- Driving half of a small slip clutch in a toy robot. It turns with a shaft and drives a toothed ring that must slide along the axis while under torque.
- Datum: the shaft's shoulder, distances measured toward the shaft's end. A fixed wall stands 0.3 mm behind it.
- Shaft end: 5.8 mm round with flats 4.5 mm apart at the shoulder; round and flats narrow by 0.6° a side toward the end.
- Ring: 15.4 mm across, lying from 5.8 to 7.3 mm. It moves 0.7 mm toward the datum at each slip. Three notches of 43° are cut in its rim down to 5.75 mm radius.
- Coil spring between this part and the ring: 10 mm outside, 8.8 inside, free length 12.5, 0.62 N/mm. It must press 5.3 N with the ring moved back.
- A crank's sleeve, 7.5 mm across, ends 3.9 mm from the datum.
- Torque up to 85 mN m, 125 rpm, greased.
- 120,000 a year, two in each robot.

The spring gives 5.3 N when squeezed to about 4 mm. With the ring moved back to 5.1 mm, its seat must lie 1.1 mm from the datum, and that is the thickness of the cup's floor.

Torque goes through three splines of 40° at the rim, between 6 and 7.6 mm radius. Far out, 85 mN m is only about 4 N on each, 12.5 N in all. At a friction of 0.2 that still drags on the ring with 2.5 N, nearly half of the spring's 5.3 N: the spring can push the ring home, but the drag raises the torque at which the clutch slips. They run to 7.2 mm from the datum, which keeps them in the notches over the whole stroke.

An 8.2 mm hub centres the spring from inside and stops 0.3 mm short of the crank's sleeve. Its flatted bore has 0.06 mm of play on the shaft.

Acetal suits the sliding splines. The part is moulded with its parting at the spring's seat; splines, hub and bore all draw along the axis.

The part in CadQuery (millimetres):

```python
"""Clutch cup. Fast on the shaft's flats; it seats the spring, and its splines drive the ring.
The shaft's shoulder lies at z = 22.3, and the shaft's end toward lower z."""

import cadquery as cq
from math import cos, radians, sin, tan

DRAFT = 1.0  # on shells
RIB_DRAFT = 0.6  # on ribs, bosses and bores
LEAD_IN = 0.3  # chamfer on what is put into or onto something
CLUTCH_STEM = (5.8, 4.5)
CUP_Z = 22.3
CUP_T = 1.1
CUP_HUB_D = 8.2
CLUTCH_Z = 15
CLUTCH_D = 15.4
SPLINES, SPLINE_R, SPLINE_ANGLE = 3, 6, 40  # the cup drives the ring at its rim, where the torque hinders its sliding least
CRANK_HUB_END = 18.4


def turned(outline):
    """An outline of (radius, z) points, revolved about z."""
    return cq.Workplane("YZ").polyline(outline).close().revolve(360, (0, 0, 0), (0, 1, 0))


def sector(inner, outer, angle, start, end):
    """Part of a ring about z, which spans the angle about x and widens toward end by the draft."""
    by = (end - start) * tan(radians(RIB_DRAFT))
    half = radians(angle / 2)
    x, y = 3 * outer * cos(half), 3 * outer * sin(half)
    back = by / sin(half)  # moves both sides of the wedge outward by the draft
    wedge = (
        cq.Workplane("XY", origin=(0, 0, start))
        .polyline([(0, 0), (x, -y), (x, y)]).close()
        .workplane(offset=end - start)
        .polyline([(-back, 0), (x - back, -y), (x - back, y)]).close()
        .loft(ruled=True)
    )
    ring = turned([(inner, start), (outer, start), (outer + by, end), (inner - by, end)])
    return ring.intersect(wedge)


def cup_bore():
    """The bore for the end of the output shaft, with its flats across y."""
    d, flats = CLUTCH_STEM[0] + 0.06, CLUTCH_STEM[1] + 0.06
    depth = CUP_Z - CLUTCH_Z
    by = depth * tan(radians(RIB_DRAFT))
    between_flats = (
        cq.Workplane("XY", origin=(0, 0, CUP_Z))
        .rect(2 * d, flats)
        .workplane(offset=-depth)
        .rect(2 * d, flats - 2 * by)
        .loft(ruled=True)
    )
    bore = turned([(0, CLUTCH_Z), (d / 2 - by, CLUTCH_Z), (d / 2, CUP_Z), (0, CUP_Z)])
    return bore.intersect(between_flats)


floor = CUP_Z - CUP_T
hub_start = CRANK_HUB_END + 0.3
rim_r = CLUTCH_D / 2 + 0.1
cup = turned([
    (0, hub_start),
    (CUP_HUB_D / 2, hub_start),
    (CUP_HUB_D / 2 + (floor - hub_start) * tan(radians(RIB_DRAFT)), floor),
    (rim_r, floor),
    (rim_r - CUP_T * tan(radians(DRAFT)), CUP_Z),
    (0, CUP_Z),
])

spline = sector(SPLINE_R, CLUTCH_D / 2 - 0.1, SPLINE_ANGLE, CLUTCH_Z + 0.1, floor)
for i in range(SPLINES):
    cup = cup.union(spline.rotate((0, 0, 0), (0, 0, 1), i * 360 / SPLINES))

cup = cup.cut(cup_bore())

# lead-in around the mouth of the bore
reach = CLUTCH_STEM[0]
mouth = cq.selectors.BoxSelector(
    (-reach, -reach, CUP_Z - 0.1), (reach, reach, CUP_Z + 0.1), boundingbox=True
)
cup = cup.faces(">Z").edges(mouth).chamfer(LEAD_IN)

result = cup
```
